An acoustic beacon needs a seat on the roof of a subsea vehicle, beside a roof beam.

Requirements, measured from the beacon's upright axis:

- Beacon: flat base 172 mm across, 4 kg, with two M8 threads in its base 50 mm before and behind the axis. Screws come from below.
- A connector stands down from the middle of the base; its plug is 36 mm in diameter and is put on by hand.
- The steel roof beam runs fore and aft, 76.2 mm wide, with its centre 101 mm to the left. Its top is level with the underside of the seat, and welding is allowed.
- Launching doubles the weight.
- Cables and hands pass close by. Seawater, painted.
- Two are built a year.

The beacon sits beside the beam, so the seat is a small cantilever: a flat plate welded on the beam's top. The load is slight. Doubled, 4 kg at 63 mm from the beam's edge is 5 N m, about 4 MPa in 6.35 mm plate. I choose that plate for easy welding to the beam, not for strength.

It is S355, laser-cut to 207 x 172 mm, as deep as the beacon's base. On the left it laps the beam by 58 mm and stops 18 mm short of the far side, which leaves room for a fillet weld.

A 50 mm hole in the middle lets the 36 mm plug through with 7 mm all round. Two 9 mm holes take the M8 screws. The corners have a 20 mm radius and the outline a 0.5 mm chamfer, to spare cables and hands. Both edges of the 50 mm hole get 0.5 mm too, before the plate is painted: fingers reach its rim as they put the plug on, and a plain hole would meet them with a sharp cut edge.

The model, in OpenSCAD:

```openscad
// Beacon plate. x runs to the right, y to the rear, z up. The origin is the vehicle's middle, at half the plate's thickness; the beacon's axis stands at BEACON_AT.

$fn = 96;

PLATE_6 = 6.35;
EDGE_BREAK = 0.5;
CLEAR_8 = 9;  // ISO 273, medium
SOCKET_D = 25;
ROOF_BEAM_U = 236;
BEACON_AT = [-135, -600];
BEACON_D = 172;
BEACON_SCREW_Y = 50;
BOTH = [-1, 1];
CORNER_R = 20;
eps = 0.01;

BEACON_SPOTS = [for (way = BOTH) BEACON_AT + [0, way * BEACON_SCREW_Y]];

left = -ROOF_BEAM_U - 20;
right = BEACON_AT[0] + BEACON_D / 2;

// A slice of the plate's outline, evenly about z = 0.
module outline(thickness, inset = 0) {
    translate([(left + right) / 2, BEACON_AT[1]])
        linear_extrude(thickness, center = true)
            offset(r = CORNER_R - inset)
                square([right - left - 2 * CORNER_R, BEACON_D - 2 * CORNER_R], center = true);
}

// A through hole with both rims chamfered.
module broken_hole(r) {
    z = PLATE_6 / 2;
    rim = r + EDGE_BREAK + eps;
    rotate_extrude()
        polygon([
            [0, -z - eps], [rim, -z - eps], [r, -z + EDGE_BREAK],
            [r, z - EDGE_BREAK], [rim, z + eps], [0, z + eps]
        ]);
}

difference() {
    hull() {
        outline(PLATE_6 - 2 * EDGE_BREAK);
        outline(PLATE_6, EDGE_BREAK);
    }
    for (spot = BEACON_SPOTS)
        translate(spot)
            cylinder(h = PLATE_6 + 2 * eps, d = CLEAR_8, center = true);
    translate(BEACON_AT)
        broken_hole(SOCKET_D);  // the plug's hole, whose rim fingers reach
}
```
